- Role: passes the weight of a pallet shuttle's deck and pallet down to a crank's roller. The deck must only lie on the roller, never be held to it.
- Deck side: the flat underside of a steel beam, 105.9 mm above the running ledge with the deck down. It has a groove 2 mm deep and 16.2 mm wide, with at least 88 mm of straight length. The beam may be drilled from above.
- Roller: Ø32 × 14 mm, slightly crowned, hardened. Its top is at 43.5 mm with the deck down. Its middle is 1.3 mm off the groove's centre line, toward the crank. In each stroke it moves 22.5 mm along the groove's direction and back.
- Load: 3.8 kN at the ends of the stroke, up to 4.3 kN at mid-stroke.
- Beside it, a crank turns 9 mm from the groove's centre line.
- Quantity: 600 a year, the same at all four cranks.

The crowned roller touches only a small spot, so the running face must be hard while the rest need not be. C45 suits that. I saw it from 15.88 mm flat bar, face and tap it soft, then induction-harden the lower face and grind it.

The height follows from the neighbours: from the groove's floor at 107.9 mm to the roller's top at 43.5 mm is 64.4 mm. The bar's thickness fits the groove, is more than the roller's 14 mm width, and leaves 1 mm to the crank. The roller's edge on the crank's side stands 0.4 mm out past the face, but its crown keeps the contact near its middle.

The track is 88 mm long. When the roller is 22.5 mm off the middle, 21.5 mm of face remains beyond it. Two M8 threads in the top stand 32 mm either side of the middle. The load always falls between them, so it presses the track into its groove and never levers it out. Nothing reaches under the roller, so the deck stays free to lift.

The model, in build123d:

```python
"""Track. Its hardened foot only lies on the cam roller: the deck sinks by its own weight, and the drive can't pull it on to a hand.

x runs along the groove, y is up and counts from the running ledge with the deck down, and z runs across from the crank's side.
"""

from build123d import *

SIDES = ENDS = (-1, 1)
HANGING = (Align.CENTER, Align.CENTER, Align.MAX)
PITCH = {3: 0.5, 4: 0.7, 5: 0.8, 6: 1, 8: 1.25, 10: 1.5, 12: 1, 18: 1}  # 12 and 18 are fine threads
DECK_T = 3.04
TRACK_T = 15.88
SHAFT_Z = 50
THROW = 22.5
FOLLOWER_D = 32
TRACK_L = 88
TRACK_SCREW = 32
TRACK_SEAT = 2
DECK_Z = 128
BEAM_H = 19.05
BEAM_Z = DECK_Z - DECK_T - BEAM_H


def tapped(d, depth):
    """A blind tapped hole at each current location; the drill runs three pitches deeper."""
    Cylinder(d / 2, depth, align=HANGING, mode=Mode.SUBTRACT)
    Cylinder((d - PITCH[d]) / 2, depth + 3 * PITCH[d], align=HANGING, mode=Mode.SUBTRACT)


def facing(point, way):
    """A location on a face that looks that way."""
    return Plane(point, z_dir=way).location


TRACK_TOP, TRACK_FOOT = BEAM_Z + TRACK_SEAT, SHAFT_Z - THROW + FOLLOWER_D / 2

with BuildPart() as part:
    with BuildSketch():
        with Locations((0, (TRACK_TOP + TRACK_FOOT) / 2)):
            Rectangle(TRACK_L, TRACK_TOP - TRACK_FOOT)
    extrude(amount=TRACK_T)
    with Locations(*(facing((s * TRACK_SCREW, TRACK_TOP, TRACK_T / 2), (0, 1, 0)) for s in SIDES)):
        tapped(8, 15)

result = part.part
```
